At the lowest point of a 10-litre pesticide tank there is a threaded neck. Its closure also carries the outlet to the pump, and users take it off to clean the strainer.

The neck points down, so measure from its mouth upward. It is 40 mm in diameter with a flat sealing face 6 mm wide inside a 1 mm bevel. A moulded thread ridge, 0.9 mm high with 4 mm pitch, makes one and a half turns between 3.5 and 9.5 mm from the mouth. At 15 mm the neck begins to flare into the tank. A flat rubber ring, 2 mm thick and 41.8 mm outside, lies on the sealing face.

The outlet elbow has an M12 stem, 9 mm long, on the neck's axis. It is tightened from inside by the strainer, which is 20 mm across and needs a flat seat. Pressure is only about 0.25 m of liquid. It is opened with wet gloves. 400 a year.

Pesticide, a coarse thread and almost no pressure suit polypropylene, which resists most farm chemicals. It also gives enough for the moulded thread to be stripped off the core, so the tool needs no unscrewing drive. That keeps it affordable at 400 a year.

The skirt is 15 mm deep. With the seal in place it reaches 13.3 mm up the neck and stops short of the flare. Its bore clears the neck's ridge by about 0.2 mm all round, and the cap's own ridge has the same 4 mm pitch. When the cap is tight, the rubber ring is squeezed from 2 to 1.7 mm.

The flat end is 2.5 mm thick, and the wall about 2.7 mm. Of the 9 mm stem, 6.5 mm is then left for the strainer's thread. The centre hole is 12.2 mm, a close fit that keeps the elbow's face seal centred.

Twelve ribs give wet gloves a hold. The outside drafts by 1° and the bore by 0.7°.

The model, in FreeCAD:

```python
"""Outlet cap, drawn the other way up than on the tank: its mouth looks down and its ceiling, where the seal lies, is z = 0.
The neck's mouth is then at z = -1.7."""

import math
import FreeCAD as App
import Part
from FreeCAD import Vector

LEAD_IN = 0.5
SUMP_D = 40
SUMP_H = 18
NECK_ROOT = 3
NECK_PITCH, NECK_TURNS, RIDGE_START = 4, 1.5, 9.5
RIDGE_H, RIDGE_TIP, RIDGE_FLANK, RIDGE_PLAY, RIDGE_LAG = 0.9, 0.8, 30, 0.2, 1.25
SCREW_CAP_WALL = 2.5
CAP_DRAFT = 0.7
SEAL_GAP = 1.7
ELBOW_D = 12


def tan(degrees):
    return math.tan(math.radians(degrees))


def thread_ridge(radius, side, z):
    """A moulded thread that rises from z, outside (1) or inside (-1) a wall."""
    root, tip, foot = radius - side * LEAD_IN, radius + side * RIDGE_H, RIDGE_TIP / 2 + (RIDGE_H + LEAD_IN) * tan(RIDGE_FLANK)
    helix = Part.makeHelix(NECK_PITCH, NECK_TURNS * NECK_PITCH, radius)
    helix.translate(Vector(0, 0, z))
    corners = [(root, z - foot), (tip, z - RIDGE_TIP / 2), (tip - RIDGE_TIP * tan(3), z + RIDGE_TIP / 2), (root, z + foot)]
    points = [Vector(x, 0, h) for x, h in corners]
    profile = Part.makePolygon(points + points[:1])
    ridge = Part.Wire(helix.Edges).makePipeShell([profile], True, True)
    return ridge.rotated(Vector(0, 0, 0), Vector(0, 0, 1), 90)


SUMP_CAP_DEPTH = SUMP_H - NECK_ROOT
neck = SUMP_D
depth = SUMP_CAP_DEPTH
gap = SEAL_GAP
hole = ELBOW_D + 0.2
ribs = 12

bore = neck / 2 + RIDGE_H + RIDGE_PLAY
r, height = bore + SCREW_CAP_WALL, depth + SCREW_CAP_WALL

cap = Part.makeCone(r + height * tan(1), r, height, Vector(0, 0, -depth))
cap = cap.makeFillet(2, [e for e in cap.Edges if e.CenterOfMass.z > SCREW_CAP_WALL - 0.01])

# grip ribs, narrower towards the top
low = 3.6 / 2
top = low - depth * tan(2)
rib = Part.makeWedge(r - low, -depth, -low, -top, r - top, r + low, 0, low, top, r + top)
rib.rotate(Vector(0, 0, 0), Vector(1, 0, 0), 90)
cap = cap.multiFuse([rib.rotated(Vector(0, 0, 0), Vector(0, 0, 1), i * 360 / ribs) for i in range(ribs)]).removeSplitter()

cap = cap.cut(Part.makeCone(bore + (depth - RIDGE_START) * tan(CAP_DRAFT), bore - RIDGE_START * tan(CAP_DRAFT), depth, Vector(0, 0, -depth)))
cap = cap.fuse(thread_ridge(bore, -1, -gap - RIDGE_START - RIDGE_LAG)).removeSplitter()
cap = cap.cut(Part.makeCylinder(hole / 2, height + 2, Vector(0, 0, -depth - 1)))

result = cap
Part.show(result)
```
